During assembly a router's cross beam, 150 mm wide, 300 mm high and about 125 kg, is lowered between two uprights. It must lie at its right height by itself while the fitter shims and bolts its end flanges. We want a support at each end that stays in the machine.

On each side the beam's flat underside is 21 mm above a horizontal steel foot plate, 20 mm thick. Measured outward from the plate's inner edge, the beam's end flange begins at 59 mm and hangs lower than the beam, so the support must stay inside that. The flange bolts have 0.75 mm of play in their holes.

Each support carries about 620 N, and afterwards nothing. The machine stands indoors. Make 400 a year.

All that matters here is a height of 21 mm, held well within the bolts' 0.75 mm of play. A saw cut does that, so the rest is a slice of 40 mm square S235 bar, welded to the foot plate and painted with it. Milling would add cost and no use.

The beam settles level on the 40 × 40 mm faces, under the middle of its width, but they don't make it safe against tipping. Its rail pads draw its centre of gravity about 5 mm forward, which leaves 15 mm to the supports' front edge. A push of 1240 N × 15 / 300 = 62 N at its top rolls it forward. So the hoist's slings stay on, barely slack, until bolts hold both end flanges; the supports still carry the beam and set its height. Under 620 N the pressure is only 0.4 MPa, so strength plays no part.

It stands from 6 to 46 mm outward of the plate's inner edge. That leaves room for a weld on the inner side and 13 mm to the beam's flange, which can come down past it. There are no holes or threads: the beam only lies on it, and can slide sideways while the shims are fitted.

CAD program (FreeCAD, mm):

```python
"""Beam rest."""

import FreeCAD as App
import Part
from FreeCAD import Vector

PLATE = 20
SIDE_TOP = 585

GUIDE_25_HEIGHT = 40
PAD_T = 10
Y_SEAT = SIDE_TOP + PAD_T
BLOCK_SEAT = (68, 1)  # milled under the foot plate after welding, square to the cheek
FOOT_Z = Y_SEAT + GUIDE_25_HEIGHT - BLOCK_SEAT[1]
FOOT_TOP = FOOT_Z + PLATE
BEAM_TUBE = (150, 300, 8)
BEAM_Z = 825
REST_W = 40


def make_beam_rest():
    """Carries the beam at its height while it is shimmed and bolted. The origin is the middle of its underside, on the foot plate, 26 mm outward of the plate's inner edge."""
    return Part.makeBox(REST_W, REST_W, BEAM_Z - BEAM_TUBE[1] / 2 - FOOT_TOP, Vector(-REST_W / 2, -REST_W / 2, 0))


result = make_beam_rest()
Part.show(result)
```
